The sprung arm that drives a rail robot swings on a fixed 8 mm pin, and a hanger at each end of the pin ties it to the deck above. The pin's axis, our datum, lies 14 mm below the deck's underside. Two M4 x 12 screws come down through 4.5 mm holes in the 5 mm deck, 10 mm to each side of the pin, on a line 41.1 mm from the robot's middle plane. The arm's bush ends in a flange 36 mm from that plane and runs against the hanger's inner face. A post stands 16 mm from the pin's axis along the rail. Each hanger takes up to 50 N downward and 30 N along the rail, in damp, dusty air, and 300 are made a year.

The loads are small: 58 N on an 8 mm pin over 10 mm of bore is 0.7 MPa. What matters is that the pin sits square and the screws have enough metal round them.

I mill the hanger from 10 mm 6061 plate and tap its top in a jig. Centred on the screw line, that thickness puts the inner face 36.1 mm out, which gives the bush's flange 0.1 mm of play. It also leaves 3 mm of metal on each side of an M4 thread. The deck's holes let a hanger shift 0.25 mm either way, which is more than that play. So the two hangers are lined up on an 8 mm rod and held against a 72.2 mm spacer between their inner faces while the screws are tightened.

The hanger is 30 mm wide. That is 5 mm beyond each screw's axis, and it still clears the post by about 1 mm. Its lower corners are rounded at 10 mm, and 6 mm of wall remain below the bore. The threads are 9 mm deep for the 7 mm of screw that passes the deck. A 0.4 mm lead-in helps the pin through both hangers and the arm in one push.

The part in FreeCAD (millimetres):

```python
"""Arm hanger. Lies flat about its pin; y is up on the robot."""

import FreeCAD as App
import Part
from FreeCAD import Vector

HEAD_LOW = -48
TILT_Z = -HEAD_LOW
DRUM_Z, DRUM_H = TILT_Z + 124, 110
RAIL_Z = DRUM_Z + DRUM_H + 2
LEAD_IN = 0.4
PITCH = {1.6: 0.35, 2: 0.4, 2.5: 0.45, 3: 0.5, 4: 0.7, 5: 0.8, 6: 1, 8: 1.25}
DECK_Z = RAIL_Z - 21
WHEEL_D = 60
WHEEL_Z = RAIL_Z - WHEEL_D / 2
ARM_R = 10
ARM_PIVOT = (78, -5)
ARM_PIN_D = 8
HANGER_L = 30
HANGER_T = 10
HANGER_HOLES = 20
UP = Vector(0, 0, 1)
BACK = Vector(0, 1, 0)
SIDES = (-1, 1)


def bore(shape, point, z, d, depth, lead_in=0):
    shape = shape.cut(Part.makeCylinder(d / 2, depth, point - z * depth, z))
    if lead_in:
        shape = shape.cut(Part.makeCone(d / 2, d / 2 + lead_in, lead_in, point - z * lead_in, z))
    return shape


def tapped(shape, point, z, d, depth):
    """A blind thread, with its core drilled on."""
    shape = bore(shape, point, z, d, depth)
    return bore(shape, point, z, d - PITCH[d], depth + 2 * PITCH[d])


HANGER_H = DECK_Z - WHEEL_Z - ARM_PIVOT[1]

hanger = Part.makeBox(HANGER_L, HANGER_H + ARM_R, HANGER_T, Vector(-HANGER_L / 2, -ARM_R, -HANGER_T / 2))
corners = [e for e in hanger.Edges
           if e.BoundBox.ZLength > HANGER_T / 2 and e.CenterOfMass.y < -ARM_R + 0.01]
hanger = hanger.makeFillet(ARM_R, corners)
hanger = bore(hanger, Vector(0, 0, HANGER_T / 2), UP, ARM_PIN_D, HANGER_T, LEAD_IN)
for s in SIDES:
    hanger = tapped(hanger, Vector(s * HANGER_HOLES / 2, HANGER_H, 0), BACK, 4, 9)

result = hanger.removeSplitter()
Part.show(result)
```
